- The replaceable gripping face of a bench vise, one on each jaw. It must hold raw steel without slipping and outlast files and chisels.
- Seat: a flat iron face 150 mm wide, 8.5 mm behind the gripping plane, with a ledge below. The iron ends 15 mm above the ledge, and the vise's top line is 17 mm above it.
- Fastening points: two M5 holes, 40 mm either side of the middle and 8.5 mm above the ledge, for ISO 10642 M5 x 16 screws with heads 11.2 mm across. Nothing may stand out of the gripping plane.
- The seat backs the whole length.
- Grip: up to 30 kN, often on a small piece.
- The two plates meet face to face when the vise is shut.
- Needed: 10,000 a year, two per vise.

Hard enough to bite into raw steel, and cheap enough to replace: C45 flat bar, sawn to 150 mm, drilled, serrated, then hardened to about 50 HRC and ground on both faces. The seat backs all but its top 2 mm, so it is pressed and not bent, and a plain carbon steel will do.

Two sets of 90 degree V-grooves, 0.6 mm deep, cross at 45 degrees to the long edge. They leave diamonds that resist slipping both along and across the jaw. The grooves are 5 mm apart along the plate, so the diamonds keep flat tops about 2.3 mm square and the marks on the work stay shallow.

The 5.5 mm holes have countersinks 11.8 mm across, which set the screw heads 0.3 mm below the gripping plane. On a 17 mm plate that leaves 2.6 mm of steel above and below each countersink.

CAD program (FreeCAD, mm):

```python
"""Jaw plate. The gripping face is z = 0."""

import FreeCAD as App
import Part
from FreeCAD import Vector

JAW_W = 150
PLATE_H = 17
PLATE_T = 8.5
TOOTH_PITCH, TOOTH_DEPTH = 5, 0.6  # diamond serration
PLATE_HOLES = (-40, 40)
PLATE_HOLE = 5.5
SINK_D = 11.8


def tooth_lines():
    """Where the serration's grooves cross the plate's middle line."""
    count = int((JAW_W + PLATE_H) / 2 / TOOTH_PITCH)
    return [k * TOOTH_PITCH for k in range(-count, count + 1)]


profile = Part.makePolygon([
    Vector(-PLATE_H, 0, -TOOTH_DEPTH),
    Vector(-PLATE_H, 2 * TOOTH_DEPTH, TOOTH_DEPTH),
    Vector(-PLATE_H, -2 * TOOTH_DEPTH, TOOTH_DEPTH),
    Vector(-PLATE_H, 0, -TOOTH_DEPTH),
])
groove = Part.Face(profile).extrude(Vector(2 * PLATE_H, 0, 0))

plate = Part.makeBox(JAW_W, PLATE_H, PLATE_T, Vector(-JAW_W / 2, -PLATE_H / 2, -PLATE_T))
sink_depth = (SINK_D - PLATE_HOLE) / 2  # 90 degree countersink
for x in PLATE_HOLES:
    plate = plate.cut(Part.makeCylinder(PLATE_HOLE / 2, PLATE_T, Vector(x, 0, -PLATE_T)))
    plate = plate.cut(
        Part.makeCone(PLATE_HOLE / 2, SINK_D / 2, sink_depth, Vector(x, 0, -sink_depth))
    )

for angle in (45, -45):
    tooth = groove.rotated(Vector(0, 0, 0), Vector(0, 0, 1), angle)
    grooves = [tooth.translated(Vector(x, 0, 0)) for x in tooth_lines()]
    plate = plate.cut(grooves)

result = plate
Part.show(result)
```
